- Joins a pool cleaner's swivel to its suction hose. The owner takes it off by hand to reach the valve.
- Datum: the swivel's flat shoulder, 47.6 mm across, z = 0; the hose lies toward +z.
- Swivel: right-hand trapezoidal thread, 44 mm over crests, 42 mm root, 2.5 mm pitch, three turns from z = 1.6. The swivel ends at z = 11.
- Inside, clear four hooks (40.4 mm over them up to z = 13.4, then tapering to 36.9 mm at their end, z = 23) and a 28.5 mm tube that ends at z = 53.
- A bumper ring must turn freely on the outside, and push on and pull off by hand. Its hub runs from z = 16 to 51, with a 46.4 mm bore and a springy 41.1 mm lip in the last 2 mm.
- Hose cuff: 38.1 mm bore, held by friction.
- 100 N pull, 0.3 bar suction, chlorinated water and sun.
- Yearly need: 40,000.

Nut, bumper seat and spigot sit on one axis and never move against each other, so they are one moulding with no joint to leak.

The nut is 48 mm across with twelve ribs for wet fingers. Its thread has 0.25 mm of play a side and draws the mouth onto the swivel's shoulder. Its ridge starts half a turn after the swivel's, so two and a half turns of flank bear. They give about 255 mm², so 100 N is 0.39 MPa.

A 51.4 mm flange carries the hub, which turns on a 45.4 mm seat. Beyond the hub's lip a ramped bead of 42.4 mm holds it with about 0.7 mm of end play, so the fingers don't drag on the ramp. A second bead of the same size lies below the lip.

The spigot tapers from 38.7 to 37.9 mm over 34.7 mm and wedges in the cuff. Its bore is 33.8 mm.

The material is acetal, for a thread that slides when wet. It must be a UV-stabilised copolymer that its maker rates for chlorinated water, because sun and chlorine make plain acetal chalky and brittle. Two side slides form the beads. The core unscrews, so the internal thread needs no machining.

The model, in CadQuery:

```python
"""Hose connector. Hand nut, seat for the bumper ring and hose spigot in one; origin at the nut's mouth."""

import cadquery as cq

NUT_S = 310
COLLAR_END_S = 321
HUB_S = 326
BEAD_S = 362.7  # leaves the bumper ring's hub end play over the nut's shoulder, so that it turns freely
TIP_S = 402
HOOK_D = 40.4
THREAD_D, THREAD_PITCH, THREAD_TURNS, THREAD_START = 44, 2.5, 3, 1.6  # moulded trapezoidal thread, right-hand
THREAD_DEPTH, THREAD_CREST, THREAD_FLANK, THREAD_PLAY = 1, 0.55, 0.65, 0.25  # the flank's run for each mm of depth, the play a side
NUT_DEPTH, NUT_L = COLLAR_END_S + 0.6 - NUT_S, 13
NUT_D, NUT_RIB_D, NUT_RIBS, NUT_FLANGE_D = 48, 49.8, 12, 51.4
SEAT_D, SEAT_L, SHANK_D, BEAD_D = 45.4, 7, 39.6, 42.4  # under the bumper ring's hub, which is pushed on and pulled off over the beads' ramps
SPIGOT_D, SPIGOT_TIP_D, SPIGOT_BORE = 38.7, 37.9, 33.8


def thread(crest, way, start, turns):
    """A helical ridge that begins on the x axis at the height start; way is 1 on a shaft and -1 in a bore."""
    deep = THREAD_DEPTH + 0.3
    foot = THREAD_CREST / 2 + THREAD_FLANK * deep
    helix = cq.Wire.makeHelix(THREAD_PITCH, THREAD_PITCH, crest, center=cq.Vector(0, 0, start))
    turn = (
        cq.Workplane("XZ")
        .polyline([(crest, start - way * THREAD_CREST / 2), (crest, start + way * THREAD_CREST / 2), (crest - way * deep, start + way * foot), (crest - way * deep, start - way * foot)])
        .close()
        .sweep(helix, isFrenet=True)
        .val()
    )
    return cq.Workplane("XY").newObject([turn.translate(cq.Vector(0, 0, k * THREAD_PITCH)) for k in range(turns)])


def connector_bore():
    root, bead, top = THREAD_D / 2 + THREAD_PLAY, BEAD_S - NUT_S, TIP_S - NUT_S
    return [(root + 0.45, 0), (root + 0.06, 0.4), (root - 0.16, NUT_DEPTH), (HOOK_D / 2 + 0.6, NUT_DEPTH + 0.6), (HOOK_D / 2 + 0.2, HUB_S + SEAT_L - 1 - NUT_S),
            (SHANK_D / 2 - 2.2, 36), (SPIGOT_BORE / 2, bead + 3), (SPIGOT_BORE / 2 + 0.35, top)]


def nut_thread():
    """The nut's ridge begins half a turn after the swivel's; drawn tight, it bears against that one's lower flank. It runs on into the nut's floor, so that the mould's core can unscrew."""
    below = THREAD_CREST + THREAD_FLANK * (THREAD_DEPTH - THREAD_PLAY) + 0.01
    ridge = thread(THREAD_D / 2 + THREAD_PLAY - THREAD_DEPTH, -1, THREAD_START + THREAD_PITCH / 2 - below, THREAD_TURNS + 2)
    return ridge.rotate((0, 0, 0), (0, 0, 1), 180)


seat, bead, top = HUB_S - NUT_S, BEAD_S - NUT_S, TIP_S - NUT_S
profile = [
    (NUT_D / 2, 0), (NUT_D / 2 + 0.25, NUT_L), (NUT_FLANGE_D / 2, NUT_L), (NUT_FLANGE_D / 2, seat - 0.8), (NUT_FLANGE_D / 2 - 0.8, seat - 0.1), (SEAT_D / 2, seat),
    (SEAT_D / 2, seat + SEAT_L), (SHANK_D / 2, 37), (SHANK_D / 2, bead - 8.6), (BEAD_D / 2, bead - 6.5), (BEAD_D / 2, bead - 5.5), (SHANK_D / 2, bead - 3.4),
    (SHANK_D / 2, bead - 2.1), (BEAD_D / 2, bead), (BEAD_D / 2, bead + 1), (SPIGOT_D / 2, bead + 3.6), (SPIGOT_TIP_D / 2, top - 1), (SPIGOT_TIP_D / 2 - 0.5, top),
    *reversed(connector_bore()),
]
body = cq.Workplane("XZ").polyline(profile).close().revolve(360, (0, 0, 0), (0, 1, 0))
ribs = (
    cq.Workplane("XY", origin=(0, 0, NUT_L + 0.5))
    .polarArray(NUT_RIB_D / 2 - 1, 0, 360, NUT_RIBS)
    .rect(2, 2.6)
    .extrude(-NUT_L, taper=1)
)

result = body.union(nut_thread()).union(ribs)
```
